The hand of a small robot arm nods about its wrist. This part links the wrist servo, which it straddles, to the servo that rolls the hand. Positions are from the wrist's axis, which runs along y; z points to the hand.

- Driving horn: face at y = 19, pilot 8 mm across and 2 mm high, eight M2 threads 2 mm deep on a 16 mm circle.
- Free-turning idler: face at y = -19, same threads. A cable with its plugs already on comes out along the axis here.
- Hand servo's horn: faces the wrist at z = 29.5, same pilot and threads.
- The wrist servo's head sweeps 16.7 mm round the axis. Swing is -100° to +95°.
- A small cable cover is screwed to the idler side by two M2 screws at x = ±8, z = 15.
- Torque about the axis: 0.64 N m held, 4.1 N m at stall.

We build 20 a year, and every gram here loads the elbow.

Two faces 38 mm apart and a third across their end make a U, which a 24 mm strip of 3 mm aluminium 5052 gives with two bends. It is laser-cut, bent, drilled in a jig and anodised.

The fork has to go over a cable that already has its plugs and over a pilot that stands 2 mm proud. Each leg therefore has an 8.2 mm slot, open at its end. It slides on from the hand's side, with no threading through.

The slot takes away part of the screw circle. Four screws remain in each leg: two beside the axis and two toward the hand. The idler turns freely, so the horn's leg carries all the torque. At stall that is roughly 4.1 / (4 x 0.008) = 128 N a screw, or 21 MPa in the 3 mm sheet, and somewhat more at the two beside the axis. Holes of 2.1 mm let the screws align the hand.

The web sets the sheet's thickness. The horn's leg passes the torque to the hand by twisting the web, and in 2 mm sheet 4.1 N m would give roughly 3 x 4100 / (24 x 2²) = 128 MPa there, where 5052-H32 yields in shear at about 110 MPa. Sheet of 3 mm brings that to 57 MPa and costs about 6 g. The bends are 3 mm too, and the M2 screws into both horns and the idler are 5 mm long, for 3 mm of sheet and 2 mm of thread.

The web's inner face lies 26.5 mm from the axis, well clear of the servo's head. Two M2 threads in one leg take the cable cover. Its seat is at y = -22, 1 mm further out than 2 mm sheet would put it, and the cover's designer is asked to move the cover and the cable it holds out by that 1 mm.

CAD program (CadQuery, mm):

```python
"""Wrist fork."""

import math
import cadquery as cq

SHEET, BEND_R = 3, 3  # at stall the horn's leg twists the web, and 2 mm would yield
FIT = {2: 2.1}  # jig-drilled holes, by which a screw clocks a link and drives it in shear
SERVO_D, HORN_H, PILOT_D, PCD = 34, 2, 8, 16
FORK_W, FORK_L, FORK_ANGLES = 24, 29.5, (0, 45, 135, 180)
HOOD_SCREW = (8, 15)


def circle_of(pcd, angles=(45, 135, 225, 315)):
    return [(pcd / 2 * math.cos(math.radians(a)), pcd / 2 * math.sin(math.radians(a))) for a in angles]


def channel(width, inside, height):
    """A U of bent sheet on z = 0, its legs to each side of y."""
    inner = (
        cq.Workplane("XY", origin=(0, 0, SHEET))
        .box(width, inside, height, centered=(True, True, False))
        .edges("|X and <Z")
        .fillet(BEND_R)
    )
    return (
        cq.Workplane("XY")
        .box(width, inside + 2 * SHEET, height, centered=(True, True, False))
        .edges("|X and <Z")
        .fillet(BEND_R + SHEET)
        .cut(inner)
    )


FORK_IN = SERVO_D + 2 * HORN_H
FORK_Y = FORK_IN / 2 + SHEET


def fork_leg():
    """A leg seen from the side; its slot slides over the horn's pilot, or over the cable."""
    top = FORK_L + FORK_W / 2
    slot_w = PILOT_D + 0.2
    slot = (
        cq.Workplane("XZ")
        .center(0, top)
        .slot2D(FORK_W + slot_w, slot_w, 90)
        .extrude(2 * FORK_IN, both=True)
    )
    return (
        cq.Workplane("XZ")
        .moveTo(-FORK_W / 2, 0)
        .lineTo(FORK_W / 2, 0)
        .lineTo(FORK_W / 2, FORK_L)
        .threePointArc((0, top), (-FORK_W / 2, FORK_L))
        .close()
        .extrude(FORK_IN, both=True)
        .cut(slot)
        .edges("|Y")
        .edges(">Z")
        .fillet(1)
    )


def make_wrist_fork():
    """It stands on its web, legs up: z = 0 is the face on the hand servo's horn, and the wrist's axis lies at z = 29.5."""
    web_holes = (
        cq.Workplane("XY")
        .circle(PILOT_D / 2 + 0.1)
        .extrude(SHEET)
        .pushPoints(circle_of(PCD))
        .circle(FIT[2] / 2)
        .extrude(SHEET)
    )
    horn_holes = (
        cq.Workplane("XZ", origin=(0, FORK_Y, 0))
        .pushPoints([(x, FORK_L - z) for x, z in circle_of(PCD, FORK_ANGLES)])
        .circle(FIT[2] / 2)
        .extrude(2 * FORK_Y)
    )
    hood_holes = (
        cq.Workplane("XZ", origin=(0, -FORK_Y, 0))
        .pushPoints([(x, FORK_L - HOOD_SCREW[1]) for x in (-HOOD_SCREW[0], HOOD_SCREW[0])])
        .circle(2 / 2)
        .extrude(-SHEET)
    )
    return (
        channel(FORK_W, FORK_IN, FORK_L + FORK_W / 2)
        .intersect(fork_leg())
        .cut(web_holes)
        .cut(horn_holes)
        .cut(hood_holes)
    )


result = make_wrist_fork()
```
